The pan gears of a blimp's camera head need covering against fingers, dust and drips. The cover must come off without removing the camera, which hangs through its middle. It may be in two equal pieces, 24 a year.

Datum is the underside of the lower gear plate, at the pan axis:
- both gear plates are 180 mm across; the upper one's top is 44 mm up
- a gear reaches 100.5 mm from the axis, between 19 and 28 mm up
- the fixed head base, 224 mm across, begins 59 mm up and moves on rubber by 2 to 3 mm
- M4 threads in the lower plate, 82 mm out, at 30, 150, 210 and 330 degrees
- screw heads under it, 7.6 mm wide and 2.2 high, 75 mm out, at 60, 120, 240 and 300 degrees
- bearing screws within 25 mm of the axis
- the camera's yoke turns 10 mm below

It carries no load.

The camera hangs through the middle, so a one-piece cover could not be removed. Each piece is half of a shallow bowl, split at 0 and 180 degrees with a 0.6 mm seam, and it drops slightly and comes off sideways.

I sinter it in PA12, 2 mm thick, which needs no mould and stands up to knocks. The floor lies flat against the lower plate.

The wall is straight, with an outside radius of 106 mm from floor to rim. At 100 mm it would hit the gear; at 106 mm it clears it by 3.5 mm. The bowl is 57 mm high. It ends 4 mm below the head base, more than the rubber moves.

A wall that flared from 100 mm to 116 mm would clear the gear too, but it would not keep drips out: its rim would be 228 mm wide inside and the head base is only 224 mm, so water that runs down the base would fall into the bowl. The straight wall stands 6 mm inside the base's edge, and still 3 mm when the rubber moves by its full 3 mm.

The half opening in the middle has a 28 mm radius and clears the bearing screws. Each half has two 4.5 mm holes for its M4 screws, and two 10 mm holes that let the plate's screw heads through.

The part in FreeCAD (millimetres):

```python
"""Head cover. One of two halves, which come off sideways. z = 0 is its underside, 2 mm below the underside of the lower gear plate."""

import math

import FreeCAD as App
import Part
from FreeCAD import Vector

HOUSING_D = 52
M4_CLEAR = 4.5
PILLAR_R = 75
COVER_R, COVER_H, COVER_WALL, COVER_SEAM, COVER_SCREW_R, SCREW_HEAD_HOLE = 106, 57, 2, 0.6, 82, 10  # drips off the head base fall outside this radius
COVER_FILLET = 5


def polar(r, degrees):
    angle = math.radians(degrees)
    return Vector(r * math.cos(angle), r * math.sin(angle), 0)


def round_bottomed(r, z, fillet):
    """Upright cylinder from height z, with its lower edge rounded."""
    cylinder = Part.makeCylinder(r, COVER_H, Vector(0, 0, z))
    bottom = min(cylinder.Edges, key=lambda e: e.CenterOfMass.z)
    return cylinder.makeFillet(fillet, [bottom])


PILLARS = [polar(PILLAR_R, angle) for angle in (60, 120, 240, 300)]
COVER_SCREWS = [polar(COVER_SCREW_R, angle) for angle in (30, 150, 210, 330)]

cover = round_bottomed(COVER_R, 0, COVER_FILLET)
cover = cover.cut(round_bottomed(COVER_R - COVER_WALL, COVER_WALL, COVER_FILLET - COVER_WALL))
cover = cover.cut(Part.makeCylinder(HOUSING_D / 2 + 2, 3 * COVER_WALL, Vector(0, 0, -COVER_WALL)))
for holes, d in ((COVER_SCREWS, M4_CLEAR), (PILLARS, SCREW_HEAD_HOLE)):
    for p in holes:
        cover = cover.cut(Part.makeCylinder(d / 2, 3 * COVER_WALL, p - Vector(0, 0, COVER_WALL)))

# keep the half on the +y side of the seam
half = Part.makeBox(2 * COVER_R + 20, COVER_R + 10, COVER_H + 20, Vector(-COVER_R - 10, COVER_SEAM / 2, -10))
cover = cover.common(half)

result = cover
Part.show(result)
```
